The motor of a small push-together car sits in two upright plates. Something has to join their tops and carry the foot of a brace that runs forward to the propeller guard. Datum: the point midway between the plates, on their top edges.

- Each plate has a tab on top, 10 mm across the car, 2.5 mm thick and 2.5 mm high. The tabs' middles lie 6 mm ahead of and behind the datum.
- The brace stands lengthwise on the centre plane. Its foot is 9 mm long, and its tab is 5 mm long, 2.5 mm thick and 2.5 mm deep, centred on the datum.
- All these pieces are cut from sheet sorted by thickness, and within a grade they vary by 0.05 mm, either way. The sizes here are for the 2.5 mm grade; every other grade gets slots and tab heights drawn to its own thickness.
- It must keep the plates' tops at their distance when the motor is knocked back, and hold by hand pressure alone.
- A child's fingers touch it; no sharp corners.
- Used in dry rooms, 20,000 a year.

Three tabs enter one flat piece, two from below and one from above, and all are 2.5 mm long. A 2.5 mm plywood plate lets each end flush. Laser cutting gives the slots the accuracy on which the grip depends.

All slots are drawn 0.08 mm smaller than their tabs: two of 9.92 x 2.42 mm across the car, 12 mm apart, and one of 2.42 x 4.92 mm lengthwise between them. With the neighbours' tolerance, 0.03 to 0.13 mm of grip is left on their thickness.

The outline is 16 x 20 mm, set by the wood that must remain. There is 3.0 mm beside the ends of the long slots, 2.8 mm outside them to the front and rear, and 2.3 mm between each of them and the brace's slot. These strips carry the spreading force of the press fits. The corners are rounded by 0.5 mm.

The part in FreeCAD (millimetres):

```python
"""Pylon cap.

x runs across the car and y to the rear. The origin is in the middle of the cap's thickness, 1.25 above the datum on the plates' top edges.
"""

import FreeCAD as App
import Part
from FreeCAD import Vector

PLY = 2.5  # three-ply basswood, as sold for models
GRIP = 0.08  # every slot is drawn this much smaller than the tab that it holds
SLOT = PLY - GRIP
TAB = 10  # width of the motor plates' tabs
PLATE_PITCH = 12
CAP_W = 16
CAP_L = 20
CAP_R = 0.5
BRACE_TAB = 5


def centred_box(width, length, y=0):
    """A box through the ply's thickness, centred on (0, y, 0)."""
    return Part.makeBox(width, length, PLY, Vector(-width / 2, y - length / 2, -PLY / 2))


def make_pylon_tie():
    # the outline, with the slots for the motor plates' tabs
    tie = centred_box(CAP_W, CAP_L)
    corners = [e for e in tie.Edges if e.BoundBox.ZLength > PLY / 2]
    tie = tie.makeFillet(CAP_R, corners)
    for y in (-PLATE_PITCH / 2, PLATE_PITCH / 2):
        tie = tie.cut(centred_box(TAB - GRIP, SLOT, y))
    return tie


cap = make_pylon_tie().cut(centred_box(SLOT, BRACE_TAB - GRIP))

result = cap
Part.show(result)
```
